Below each body skin of our rover there is an open strip where sand would get in. We need a piece that closes it and backs the skin's lower edge, so that a hand or a stone can't push it inward.

Take the floor's top face and the middle of the gap as datum. The gap runs 123 mm along the floor, between a corner post and a side plate. The skin is 1 mm sheet. Its inner face is flush with the floor's side edge, and its lower edge is 13 mm above the floor. The floor has two 3.4 mm holes, 48 mm either side of the middle and 5 mm in from its edge. A battery bay lies inboard, so stay within 15 mm of the floor's edge.

The piece carries only hand pressure. Four a year.

A plain bar does this job, with sealant at its two ends. I saw it from 10 x 18 mm flat bar in 6061 and tap it in a jig, with no milling.

The 18 mm height covers the 13 mm strip and stands 5 mm up behind the skin, which gives the limp edge something to rest on. The 10 mm width puts the floor's holes on the bar's centreline when its outer face is flush with the floor's edge, and it stays clear of the battery bay.

At 122 mm long it leaves 0.5 mm at each end, so saw tolerance never forces the post and the side plate apart. Sand finer than 0.5 mm still gets through those two slits, so the bar alone doesn't quite close the strip. Fill both over their full height with silicone sealant once the bar is screwed down. Wipe it flush and let it cure before the skin goes on, or it glues the skin to the bar.

Two M3 threads, 7 mm deep, come up from below. The screws enter through the floor, and the visible face stays plain.

The model, in FreeCAD, with the sealant as a note at the bar's length:

```python
"""Side rail."""

import FreeCAD as App
import Part
from FreeCAD import Vector

PITCH = {2: 0.4, 2.5: 0.45, 3: 0.5, 4: 0.7, 5: 0.8, 6: 1, 12: 1.5, 16: 1.5}
Z = Vector(0, 0, 1)


def cut_holes(shape, *chart):
    for size, depth, out, points in chart:
        for p in points:
            thread = Part.makeCylinder(size / 2, depth, Vector(*p), -out)
            core = Part.makeCylinder((size - PITCH[size]) / 2, depth + 3 * PITCH[size], Vector(*p), -out)
            shape = shape.cut(thread).cut(core)
    return shape


SIDE_W = 90
FRAME_X = 180
POST_W = 12
RAIL_W = 10
RAIL_H = 18
SIDE_RAIL_L = FRAME_X - POST_W - SIDE_W / 2 - 1  # leaves 0.5 at each end, filled with silicone sealant at assembly
SIDE_RAIL_HOLES = [(3, 7, -Z, [(x, 0, 0) for x in (-48, 48)])]  # tapped: size, depth, out, points

rail = Part.makeBox(SIDE_RAIL_L, RAIL_W, RAIL_H, Vector(-SIDE_RAIL_L / 2, -RAIL_W / 2, 0))
rail = cut_holes(rail, *SIDE_RAIL_HOLES)

result = rail
Part.show(result)
```
